The short end of a bike lift's foot lever turns on a fixed steel pin. This part is the bearing at the lever's end.

- Datum: the pin's axis. The pin is 12 mm in diameter and is clamped between two steel plates, 39.4 mm apart once tight.
- The lever is 25 mm square steel tube with a 2 mm wall, and ends at the axis. Its open end should be closed against mud.
- A flat steel face lies 12 mm from the axis on the side away from the lever and must never be touched.
- The lever swings 80° under up to 2.0 kN, and must turn freely with the plates clamped.
- Greased at assembly; rain and pressure washing afterwards.
- 2,000 a year.

A 20 mm outside diameter suits both neighbours. It nearly fills the lever's 21 mm inside height, so once welded in it shuts the tube, and it passes the flat face with 2 mm to spare. Being wider than the tube, it sits in a half-round notch, 20.2 mm across, cut through the lever's side walls.

The bush is sawn from thick-walled S235 tube, which welds easily. Welding will pull the bore, so it is drilled afterwards to 12.2 mm, 0.2 mm over the pin, and kept free of paint. That leaves a wall of 3.9 mm.

At 38.4 mm long it is 1 mm shorter than the clamped gap, so the plates never pinch it. It is also much wider than the 25 mm lever, which steadies the lever sideways and spreads the load: 2000/(12 x 38.4) = 4.3 MPa on the greased pin. That is low enough to run steel on steel without a liner at this slow, occasional swing.

CAD program (CadQuery, mm):

```python
"""Nose bush."""

import cadquery as cq

SLEEVE_TUBE = (40, 40, 2, 3)  # precision tube EN 10305-5, with the two plates welded to its sides
SLEEVE_W = SLEEVE_TUBE[0]
PLAY = 0.2  # between pin and bore, on the diameter
SPACER_D, SPACER_L = 12, SLEEVE_W - 0.6  # the pin; slips between the painted plates even if their tube is undersize, and tightening closes them on it
NOSE_BUSH_D, NOSE_BUSH_L = 20, SPACER_L - 1  # shuts the lever's bore, and turns free between the plates
outside = NOSE_BUSH_D
bore = SPACER_D + PLAY
length = NOSE_BUSH_L

result = (
    cq.Workplane("XY")
    .circle(outside / 2)
    .circle(bore / 2)
    .extrude(length / 2, both=True)
)
```
